- One of two arms of a U-shaped prop that holds a deck chair's back up; 40,000 a year.
- Datum: its pivot axis, in mm. The pivot is an 8 mm sleeve with a 17 mm head, 2 thick, sunk in the outer face. 17 of the sleeve is left for the arm, including 1 of play.
- A round bar, 19.9 across and 562 long, joins the arms 608 from the pivot. The arms' inner faces are 532 apart. Each bar end has a 2.5 mm pilot hole, 27 deep.
- Load: 780 N of compression in each arm. The bar is loaded inboard of the arms, so it also pries at its joints.
- In the lowest position the bar's axis is 57 above the ground, with the arm at 67 degrees to it.
- Outdoors, and swung by hand.

As a strut the arm has plenty in hand. Acacia of 35 x 20 mm, taken as 10 GPa stiff, buckles the thin way at π²EI / 608², about 6,200 N, eight times the load. The joint with the bar is the harder part.

The bar's length leaves 15 mm for each arm, so I drill a blind socket, 20 mm across and 15 mm deep, and keep a 5 mm floor. Glue alone in so short a socket would be pried loose outdoors. A countersunk 3.8 mm hole through the floor therefore takes a 3.5 mm screw into the end of the bar.

At the pivot an 8.2 mm hole with an 18 x 4 mm counterbore leaves 16 mm of wood on the sleeve. The arm runs 20 mm past each centre, 648 mm in all, and its rounded end clears the ground. All features lie on the centre line, so one part fits either side.

The part in FreeCAD (millimetres):

```python
"""Prop arm."""

import FreeCAD as App
import Part
from FreeCAD import Vector

RAIL_W, RAIL_T = 35, 20
END_R, EDGE_R = 10, 3
PROP_REACH = 608  # prop pivot to prop bar
PROP_TOP, PROP_TAIL = 20, 20
MORTISE_DEEP = 15
PROP_BAR_D = 20
SCREW_HEAD = 7
SCREW_HOLE = 3.8
PIVOT_HOLE, SINK_D, SINK_DEEP = 8.2, 18, 4

start, end = -PROP_TOP, PROP_REACH + PROP_TAIL
bottom, top = -RAIL_T / 2, RAIL_T / 2

rail = Part.makeBox(end - start, RAIL_W, RAIL_T, Vector(start, -RAIL_W / 2, bottom))
upright = [e for e in rail.Edges if e.BoundBox.ZLength > RAIL_T / 2]
rail = rail.makeFillet(END_R, upright)
rims = [e for e in rail.Edges if e.BoundBox.ZLength < RAIL_T / 2]
rail = rail.makeFillet(EDGE_R, rims)

pivot = Vector(0, 0, bottom)
screw = Vector(PROP_REACH, 0, bottom)

result = rail.cut(
    [
        Part.makeCylinder(PIVOT_HOLE / 2, RAIL_T, pivot),
        Part.makeCylinder(SINK_D / 2, SINK_DEEP, pivot),
        Part.makeCylinder(
            PROP_BAR_D / 2, MORTISE_DEEP, Vector(PROP_REACH, 0, top - MORTISE_DEEP)
        ),
        Part.makeCylinder(SCREW_HOLE / 2, RAIL_T, screw),
        Part.makeCone(SCREW_HEAD / 2, 0, SCREW_HEAD / 2, screw),
    ]
).removeSplitter()

Part.show(result)
```
